Twenty a year, please, of one plate that keeps ball bearings in their housings at both ends of a small ball screw. The same plate should fit both ends.

Dimensions are from the screw's axis. At the drive end, a pair of bearings lies flush with the housing's face: 28 mm outside diameter, outer ring from 17.7 mm, inner ring up to 17.1 mm. The 16 mm screw passes out through the plate. The screw can pull on this pair with up to 1,000 N towards the plate. At the other end, a 26 mm bearing floats 1 mm below the face and must only be kept in.

Both housings have four M3 threads at the corners of a 30 mm square. On the drive end's face, rubber buffers begin 25 mm to either side of the axis. Some spray gets in.

The plate is 42 mm square and 3 mm thick, with a 23 mm hole in the middle. At 21 mm from the axis its edges stay 4 mm from the buffers.

The hole decides whether one plate can serve both ends. It clears the turning inner ring by about 3 mm and the screw by 3.5 mm. It still covers 2.5 mm of the larger bearing's outer ring and 1.5 mm of the smaller one's.

For the 1,000 N pull, take half the plate: 500 N at the screws, 15 mm out, against 500 N on the ring, about 8 mm out. That makes 3,450 N mm on a section of (42 - 23) × 3² / 6 = 28.5 mm³, or 121 MPa. 6061-T6 yields at about 275 MPa.

The holes are 3.4 mm for M3. No surface needs machining, so the plate comes finished from the laser and is anodised.

CAD program (CadQuery, mm):

```python
"""Bearing retainer."""

import cadquery as cq

CLEARANCE = {3: 3.4, 4: 4.5, 5: 5.5, 6: 6.6, 8: 9, 10: 11}
RETAINER = (42, 3)
RETAINER_BOLTS = 30

result = (
    cq.Workplane("XY")
    .rect(RETAINER[0], RETAINER[0])
    .extrude(RETAINER[1])
    .edges("|Z")
    .fillet(4)
    .faces(">Z")
    .workplane(origin=(0, 0, RETAINER[1]))
    .hole(23)
    .faces(">Z")
    .workplane(origin=(0, 0, RETAINER[1]))
    .rarray(RETAINER_BOLTS, RETAINER_BOLTS, 2, 2)
    .hole(CLEARANCE[3])
)
```
